This part is the deck of a small solar toy car that pupils screw together. Datum: centre of its underside, x to the rear, z up.

- Four wheel brackets screw on from below at x = ±22.5 and ±27.5, y = ±16.25. Their flat feet end at y = ±18.75.
- A motor strap screws on from above at x = 7.5 and 27.5, y = -7.5 and -12.5.
- All screws are 2 mm thread-forming, 4 mm long.
- The axles run 3.5 mm below the underside. The motor's axis lies 3 mm above the top face and must be 9 mm above the axles.
- Foam tape holds a panel on the top face and needs x = -29 to -5, y = ±5.25.
- Pupils add pieces at 5 mm pitch and move the front brackets in 5 mm steps.
- A thumb presses 50 N at x = -14, y = 0, with the axles at x = ±25 as supports.
- A gear turns beyond y = -23; keep inside y = -22.
- Use is in dry sun. 200,000 a year.

The axis heights settle the thickness: 9 - 3.5 - 3 = 2.5 mm. That gives a 2 mm screw about four threads in a 1.7 mm hole. I mould the plate in ABS, which takes formed threads well, with 1° draft and all holes along the draw.

The outline is 60 × 37.5 mm, so the long edges end with the brackets' flat feet. Holes stand in 12 columns at 5 mm. The outer rows move in to y = ±16.25, which keeps 2.5 mm to the edge.

Four windows take out 571 mm², about 1.5 g, and leave a 10.5 mm rib for the tape. They cost strength. Under the thumb the rear axle carries 11 N, so the hole column at x = -12.5 sees 11 × 37.5 = 412 N·mm on 14.7 mm³. That averages 28 MPa, and the rib sees more. ABS yields near 40 MPa, so the press needs a test.

The part in build123d (millimetres):

```python
"""Chassis plate."""

from build123d import *

DRAFT = 1
PLATE_L, PLATE_W, PLATE_T = 60, 37.5, 2.5
PLATE_CORNER_R, PLATE_EDGE_R = 1, 0.3
GRID, GRID_COLUMNS, GRID_MARGIN = 5, 12, 2.5
GRID_HOLE_D = 1.7
EDGE_ROW_Y = PLATE_W / 2 - GRID_MARGIN
GRID_ROWS = (GRID / 2, 1.5 * GRID, 2.5 * GRID, EDGE_ROW_Y)
WINDOWS = ((-10, 9.4, 29, 8.3), (20, 7.5, 9, 5))  # long and short: x, y, length, width; one of each to a side
WINDOW_R = 0.3


def grid_holes():
    """The plate's grid, less the places that fall in a window."""
    places = [((i - (GRID_COLUMNS - 1) / 2) * GRID, side * y) for i in range(GRID_COLUMNS) for y in GRID_ROWS for side in (1, -1)]
    return [(x, y) for x, y in places if not any(abs(x - wx) < length / 2 and abs(abs(y) - wy) < width / 2 for wx, wy, length, width in WINDOWS)]


with BuildPart() as plate:
    with BuildSketch():
        RectangleRounded(PLATE_L, PLATE_W, PLATE_CORNER_R)
    extrude(amount=PLATE_T, taper=DRAFT)
    fillet(plate.edges().group_by(Axis.Z)[-1], PLATE_EDGE_R)
    with BuildSketch():
        for x, y, length, width in WINDOWS:
            with Locations((x, y), (x, -y)):
                RectangleRounded(length, width, WINDOW_R)
    extrude(amount=PLATE_T, taper=DRAFT, mode=Mode.SUBTRACT)
    with Locations(*grid_holes()):
        Hole(GRID_HOLE_D / 2)

result = plate.part
```
